When something pushes a servo motor's shaft inward with up to 200 N, the front bearing must not leave its seat; this part holds its outer ring there, inside the closed end of the motor, and 1,500 are needed a year. From the bearing's rear face as datum, the outer ring is 52 mm in diameter, the inner ring is 33.6 mm and turns at 3,000 rpm, and a 31 mm shaft passes through. The bracket's 70 mm hub ends 0.15 mm short of that face and has four clearance holes for M4 screws at 30.5 mm radius, on the diagonals; the screws can come only from the bracket's front, and their tips reach 5 mm past the datum. Coil ends begin at 38.6 mm radius and the insulating papers between them at 37 mm, and the rotor's end plate turns 14 mm behind the datum.

Screws that come from the front need their threads in this part, since no one can reach a nut behind it. That makes it a flat ring thick enough to tap: 5 mm of S355, laser cut, then drilled and tapped. In 5 mm an M4 has seven threads, and the screws end flush with the back.

The bore is 45 mm. It covers the bearing's outer ring by 3.5 mm all round and stays 5.7 mm clear of the turning inner ring. The outside matches the 70 mm hub, which leaves 3.6 mm to the coil ends, 2 mm to their papers and 2.5 mm of steel outside each thread.

Because the hub stops 0.15 mm short, the ring rests on the bearing alone and the screws pull it tight there. The 200 N load comes to only 50 N a screw; tightening loads the ring far more. At 1.5 N m each M4 pulls with about 1,900 N, 5.5 mm outside the edge of the bearing's flat face, which ends at 25 mm radius. The four together put 4 × 1,875 × 5.5 / 2π = 6,570 N mm into the ring's section, which has 8.5 × 5² / 6 = 35.4 mm³ at a screw hole: about 185 MPa, against a yield of 355 MPa. The usual 3 N m for an M4 would make that 370 MPa and bend the ring for good. So strength settles the thickness as much as thread length does, and the screws are tightened to 1.5 N m, with thread locker. Zinc plating, 8 µm thick, keeps off rust.

The part in FreeCAD (millimetres):

```python
"""Bearing keeper."""

import FreeCAD as App
import Part
from FreeCAD import Vector
from math import cos, radians, sin

FRONT_HUB_R = 35
KEEPER_T, KEEPER_BORE, KEEPER_CIRCLE_R = 5, 45, 30.5


def polar(r, angle):
    return r * cos(radians(angle)), r * sin(radians(angle))


def circle_of(r, count, first=0):
    return [polar(r, first + k * 360 / count) for k in range(count)]


KEEPER_SCREWS = circle_of(KEEPER_CIRCLE_R, 4, 45)


def annulus(inner, outer, height):
    ring = Part.makeCylinder(outer, height)
    return ring.cut(Part.makeCylinder(inner, height + 2, Vector(0, 0, -1)))


keeper = annulus(KEEPER_BORE / 2, FRONT_HUB_R, KEEPER_T)
for x, y in KEEPER_SCREWS:
    keeper = keeper.cut(Part.makeCylinder(4 / 2, KEEPER_T + 2, Vector(x, y, -1)))

result = keeper
Part.show(result)
```
